A survey drone's pod needs a cross member, 24 a year, that holds its side walls apart ahead of the camera bay while a battery up to 70 mm wide and 55 mm high slides through it and is lifted out upward. From the floor's top face and the centre line, at the member's front face, the walls' inner faces lie at x = ±66.0 and open aft at 12 degrees each, the canopy rails' undersides are 108.3 mm up, and the battery's 84 mm wide slide has its underside 62 mm up. The 3 mm floor has two through slots, 20.2 mm across the pod and 3.2 mm fore and aft, at x = ±30, and two 3 mm upright slide supports end against the member's front at x = ±18, bringing at most 32 N in a 3 g landing.

The member has to tie both walls and the floor together without closing the battery's way, so it is a U, open at the top. It is laser-cut from 3 mm plywood, which suits the floor's slots and glues well to its neighbours.

The uprights are 12 mm wide. They leave 108 mm clear, so the 84 mm slide passes with 12 mm on each side. The sill across the bottom is 9 mm high: enough to give the two slide supports a glue face, and far below the slide at 62 mm. The floor backs the sill along its whole length, so 32 N hardly bends it.

An 8 mm radius in each inner corner keeps the uprights from splitting off when the pod is handled. Two tabs, 20 mm wide and 3 mm deep, set its place in the floor. The side edges are cut square. Against the 12 degree walls that leaves a wedge of 0.6 mm at the rear, which glue fills.

The part in CadQuery (millimetres):

```python
"""Front former. Open at the top, so that the battery slides through.

Drawn flat: x across the pod from its centre line, y up, with the floor's top face at y = -63; the front face is at z = 1.5.
"""

from math import atan, cos, degrees, radians, tan
import cadquery as cq


def cosd(angle):
    return cos(radians(angle))


def tand(angle):
    return tan(radians(angle))


PLY = 3  # ribs, formers, trays
POD_HALF = 93
FLOOR_Z = -66
SILL_Z = 62
TAPER = 12
WAIST_Y = -1
SILL_BREAK = -35
SILL_FRONT = (-190, 35)
SILL_SLOPE = degrees(atan((SILL_Z - SILL_FRONT[1]) / (SILL_BREAK - SILL_FRONT[0])))
FLOOR_TOP = FLOOR_Z + PLY
FORMER_Y = (-112, 9, 204)
TAB = 20
LEG_BLOCK = (42, 9)


def mirrored(points):
    """A half outline, closed by its image across x = 0."""
    return [*points, *((-x, y) for x, y in reversed(points))]


def half_width(y):
    return POD_HALF - max(0, WAIST_Y - y) * tand(TAPER)


def half_inside(y):
    return half_width(y) - PLY / cosd(TAPER if y < WAIST_Y else 0)


def sill_height(y):
    return SILL_Z - max(0, SILL_BREAK - y) * tand(SILL_SLOPE)


FLOOR_TABS = (30, -30)

y = FORMER_Y[0] - PLY / 2
half, top = half_inside(y), sill_height(y) - PLY / cosd(SILL_SLOPE)

former = (
    cq.Workplane("XY", origin=(0, 0, -PLY / 2))
    .polyline(mirrored([(half, FLOOR_TOP), (half, top), (half - 12, top), (half - 12, FLOOR_TOP + LEG_BLOCK[1])]))
    .close()
    .extrude(PLY)
    .edges("|Z")
    .edges(">>Y[1]")
    .fillet(8)
)
tabs = (
    cq.Workplane("XY", origin=(0, 0, -PLY / 2))
    .pushPoints([(x, FLOOR_TOP) for x in FLOOR_TABS])
    .rect(TAB, 2 * PLY)
    .extrude(PLY)
)

result = former.union(tabs)
```
